- A 3.7 V lithium pouch cell has a sealed foil strip folded up against its front. The strip's cut edge shows bare metal, and this part keeps the cell's leads and their solder off it.
- Datum: middle of the cell's lower front edge. The strip is 8.6 mm wide and stands from 0.2 to 2.2 mm above the datum.
- Two nickel leads, 1.2 mm wide and centred 2 mm either side of the middle, leave the strip's top edge, turn over forwards and run down 0.35 mm in front of it.
- A circuit board lies 0.3 mm below the datum.
- The leads are soldered before the strip is folded, so the part goes on flat and folds up with it.
- 50 a year, no load beyond handling.

The danger is the cut foil edge, so the film has to stand past that edge, not end flush with it. It measures 2.5 x 9 mm: 0.2 mm over at the top and at each side, and 0.3 mm over at the bottom. That lower edge ends 0.1 mm below the cell, still clear of the circuit board.

Only 0.35 mm separates the strip from the leads. At 0.1 mm thick the film leaves 0.25 mm of air there. Self-adhesive PET insulates far beyond 3.7 V at this thickness and needs no clamp. A plain rectangle is enough, since the leads pass over its top edge and need no slots, and it can be cut from tape with a straight blade.

CAD program (CadQuery, mm):

```python
"""Seal tape. Film on the folded foil strip, which stands past its cut edge and keeps leads and solder off the pouch.

Drawn lying flat. The origin is the middle of the film's lower edge, on the strip's front face and 0.1 below the brief's datum;
x runs up the strip and z forwards, towards the leads.
"""

import cadquery as cq

SEAL_TAPE_H = 2.5
SEAL_TAPE_W = 9
WRAP_T = 0.1

tape = cq.Workplane("XY").box(SEAL_TAPE_H, SEAL_TAPE_W, WRAP_T, centered=(False, True, False))

result = tape
```
